- This holds the pivot of a sextant's finger lever to the index arm.
- Datum: the arm's top face. The arm is aluminium, 3 mm thick, with an M3 thread through it.
- A bush stands on the arm: 2.6 mm high, 4.96 mm outside, 3.2 mm bore. It must be clamped tight.
- The lever, 2.5 mm thick with a 5 mm hole, turns 12 degrees on the bush and mustn't lift off.
- A brass part slides along the arm's underside, directly below.
- Another screw's head comes within 4.75 mm of the axis.
- Worst side load from the lever: 213 N.
- Salt spray. The user may need to remove it with a plain screwdriver.
- 400 a year.

The length is set from both ends. The thread has to pass the 2.6 mm bush and use the arm's 3 mm, but must not touch the part sliding below. I make it 5.2 mm under the head, which ends 0.4 mm short of the underside and still puts 2.6 mm in the arm. With 5.5 mm it would end only 0.1 mm short, and that is too little: 3 mm sheet alone can come 0.1 mm thin, and the bush and the screw vary as well.

The head has to cover the lever's 5 mm hole and miss its neighbour. At 8.4 mm across it overlaps the lever by 1.7 mm all round and leaves 0.55 mm to the other head. It is 2.2 mm high, with a slot 1 mm wide and deep.

Stainless 316 suits the spray, but in salt it can corrode the arm's aluminium thread and seize there. So the screw is set with medium-strength thread lock, which keeps the salt out, stops the lever from working it loose and still gives way to a screwdriver. The screw is turned, slotted and passivated. A short relief under the head gives the threading tool room to run out. Whether the clamped bush holds 213 N without slipping is to be tested.

The model, in OpenSCAD:

```openscad
// Lever screw. z = 0 is the underside of its head, 2.6 mm above the arm's top face.

$fn = 96;
eps = 0.01;

PITCH = 0.5; // ISO coarse thread, M3
ARM_T = 3;
LEVER_HEAD = [8.4, 2.2];
DRIVER_W = 1; // screwdriver slots
DRIVER_DEPTH = 1;
LEVER_T = 2.5;

BUSH_L = LEVER_T + 0.1;
LEVER_THREAD = BUSH_L + ARM_T - 0.4; // the tip stays clear of the part that slides below, even in thin sheet

// A revolve about z through [diameter, z] corners.
module turned(profile) {
    rotate_extrude()
        polygon([for (p = profile) [p[0] / 2, p[1]]]);
}

module driver_slot(z, width = DRIVER_W, depth = DRIVER_DEPTH) {
    translate([-width / 2, -20, z - depth])
        cube([width, 40, depth + eps]);
}

// The diameter and the width of a thread's relief.
function relief(d, pitch) = [round((d - 1.4 * pitch) * 10) / 10, max(1.5 * pitch, 1)];

// The outline of a thread that hangs from a shoulder at z = 0, from its tip up through its relief.
function stud(d, pitch, length) =
    let (r = relief(d, pitch), root = r[0], width = r[1])
    [
        [0, -length],
        [root, -length],
        [d, (d - root) / 2 - length],
        [d, -width],
        [root, -width],
        [root, 0]
    ];

module screw() {
    across = LEVER_HEAD[0];
    high = LEVER_HEAD[1];

    difference() {
        turned(concat(
            stud(3, PITCH, LEVER_THREAD),
            [[across, 0], [across, high - 0.4], [across - 0.8, high], [0, high]]
        ));
        driver_slot(high);
    }
}

screw();
```
